A robot's drive arm swings on a fixed steel pin, and we need the bearing for each end of its pivot tube. Two arms with two ends each make 1,200 a year.

Datum is the end face of the tube. The tube is steel, 77.5 long, with a bore of 16 and an end face 24 across. The pin measures 11.96. Outside the tube stand two steel cheeks, 82.5 apart, which the nut may draw in by 0.5; the arm must not rub on them.

The motion is slow and small, 4.6 degrees one way and 7 the other. The worst load on one end is 700 N across the pin, when a wheel climbs a sill. There is also some side thrust. Dust and floor moisture reach the place.

The arm only rocks through 12 degrees, which would wear a ball bearing's track in one spot. A plain bush suits that better. Phosphor bronze runs well on a greased steel pin and doesn't rust. Dry, it would wear and squeak, so the bore and the flange's outer face are greased before the pin goes in.

The body is 16.06 for a press fit in the 16 bore, with a tapered nose to start it. Pressing closes the bore by about 0.05, so I turn it to 12.07; 12.02 remains, 0.06 over the pin.

With 18 of length on the pin, 700 N gives 700 / (12 × 18) = 3.2 MPa, which is low for bronze.

A flange, 24 across and 2 thick, takes the side thrust. Two flanges and the tube make 81.5, so 0.5 of play is left after the nut has drawn the cheeks in to 82.

Seat and bore are turned in one chucking to keep them concentric.

CAD program (CadQuery, mm):

```python
"""Pivot bush."""

import cadquery as cq

TUBE_BORE = 16
BUSH_PRESS = 0.06  # closes the bore by 0.05
PIVOT_BUSH, BUSH_BORE = [(24, -2), (24, 0), (TUBE_BORE + BUSH_PRESS, 0), (TUBE_BORE + BUSH_PRESS, 15), (15.4, 16)], 12.07

inside = [(BUSH_BORE, PIVOT_BUSH[0][1]), (BUSH_BORE, PIVOT_BUSH[-1][1])]

result = (
    cq.Workplane("XZ")
    .polyline([(d / 2, z) for d, z in [*PIVOT_BUSH, *reversed(inside)]])
    .close()
    .revolve(360, (0, 0, 0), (0, 1, 0))
)
```
